We need a lid for the swivel stop of a welding robot. A steel block slides ±27 mm sideways in a greased trough in the cast base, and the lid keeps it from climbing out.

Datum: the swivel axis, x forward, y left.
- The trough runs from x −279 to −199 and y −78 to 78. It is 41.4 mm deep; the block is 41 mm tall from x −279 to −230, and lower in front of that.
- The trough's top face has M6 threads at (−286, ±22) and (−268, ±86).
- The turret's rim, radius 226, turns at the lid's own height.
- Behind, there is room to x −310, and at the sides to y ±98.

In a runaway the block is shoved with 42 kN along y and tries to tip. The tube that it lands on holds most of this. The lid may bend in such a crash, but must not let the block out. Grease and welding dust are about. 1,200 a year.

The lid has to hold a block down over its whole slide while a rim turns just in front. A flat plate does that, laser-cut from 6 mm S235 and blackened, since it lies in grease.

It is 65 mm deep and 192 mm long, from x −296 to −231. The front edge stays 5 mm clear of the rim, yet covers all but 1 mm of the block's tall part. The length covers the trough and the end walls with their screws.

Four 6.6 mm holes match the threads: two behind the trough, two beyond its ends. None lies over the slide, so the underside is plain where the block runs, with 0.4 mm of play.

The front edge has no screws, because the rim needs that space. The plate is therefore weakest there. How far it bends when the block tips has to come out of the stop's drop test; it can be renewed together with the crushed tube.

CAD program (OpenSCAD, mm):

```openscad
// Stop cover. Keeps the slider down in its trough.

$fn = 96;
eps = 0.01;

CLEAR_M6 = 6.6;

function grid(us, vs) = [for (u = us, v = vs) [u, v]];

SWIVEL_TUBE_LENGTH = 40;
WEB_HALF = 11;
SLIDE = 27;
TROUGH_END = SLIDE + WEB_HALF + SWIVEL_TUBE_LENGTH;
STOP_COVER_X = [-296, -231];
STOP_COVER_Y = [-TROUGH_END - 18, TROUGH_END + 18];
STOP_COVER_R = 6;
STOP_COVER_T = 6;
STOP_COVER_TAPS = concat(
    grid([-286], [-22, 22]),
    grid([-268], [-TROUGH_END - 8, TROUGH_END + 8])
);

module oblong(u, v, r) {
    offset(r = r)
        offset(delta = -r)
            translate([u[0], v[0]])
                square([u[1] - u[0], v[1] - v[0]]);
}

module rods(points, d, start, end) {
    for (p = points)
        translate([p[0], p[1], start])
            cylinder(d = d, h = end - start);
}

module cover() {
    difference() {
        linear_extrude(height = STOP_COVER_T)
            oblong(STOP_COVER_X, STOP_COVER_Y, STOP_COVER_R);
        rods(STOP_COVER_TAPS, CLEAR_M6, -eps, STOP_COVER_T + eps);
    }
}

cover();
```
